Each coil of a cabinet air conditioner is built up from finned blocks, one for each row of eight copper tubes, and a single design has to serve all 14 places in the unit, 5600 a year. The tubes measure 7.94 mm when laced in and 8.28 mm after expansion, and lie 25.4 mm apart; rows follow each other every 22 mm, staggered by half a tube pitch, blocks stack every 203.2 mm, and end plates stand 420 mm apart. A block must offer at least 1.7 m² of fin surface and shed condensate, as it may serve in the evaporator.

The stagger would normally need two fins. I set the eight holes a quarter of a pitch off centre instead, from -82.55 to 95.25 mm. Turned end for end, the same block puts its tubes half a pitch further on, so one die makes every row.

Each fin is 202.8 × 21.6 mm, 0.4 mm under the stacking pitches so that neighbours don't jam. With 240 fins, the surface is 240 × 2 × 3958 mm² = 1.9 m². The pitch of 1.75 mm leaves gaps of 1.6 mm, and the foil comes with a hydrophilic coating, so that water runs off as a film and doesn't bridge them.

The foil is 0.15 mm aluminium, stamped with a collar round each hole. The collars set the pitch without spacers. Their 8.2 mm bore lets the tubes in with 0.26 mm of play, and expansion to 8.28 mm then grips them.

The model, in build123d:

```python
"""Fin block. One row of one circuit: hydrophilic foil fins, whose collars set the pitch and grip the expanded tubes."""

from build123d import *

UP = (Align.CENTER, Align.CENTER, Align.MIN)
TUBE_PITCH, ROW_PITCH, TUBES = 25.4, 22, 8
CIRCUIT = TUBES * TUBE_PITCH  # each coil is two circuits, one above the other
FIN_T, FIN_PITCH, FINS, FIN_BORE = 0.15, 1.75, 240, 8.2
FIN_HALF = FINS * FIN_PITCH / 2

tubes = [(TUBE_PITCH * (k + 0.75) - CIRCUIT / 2, 0) for k in range(TUBES)]
with BuildPart() as block:
    with Locations(*[(0, 0, k * FIN_PITCH) for k in range(FINS)]):
        Box(CIRCUIT - 0.4, ROW_PITCH - 0.4, FIN_T, align=UP)
    with Locations(*tubes):
        Cylinder(FIN_BORE / 2 + FIN_T, (FINS - 1) * FIN_PITCH + FIN_T, align=UP)
        Cylinder(FIN_BORE / 2, 2 * FIN_HALF, align=UP, mode=Mode.SUBTRACT)

result = block.part
```
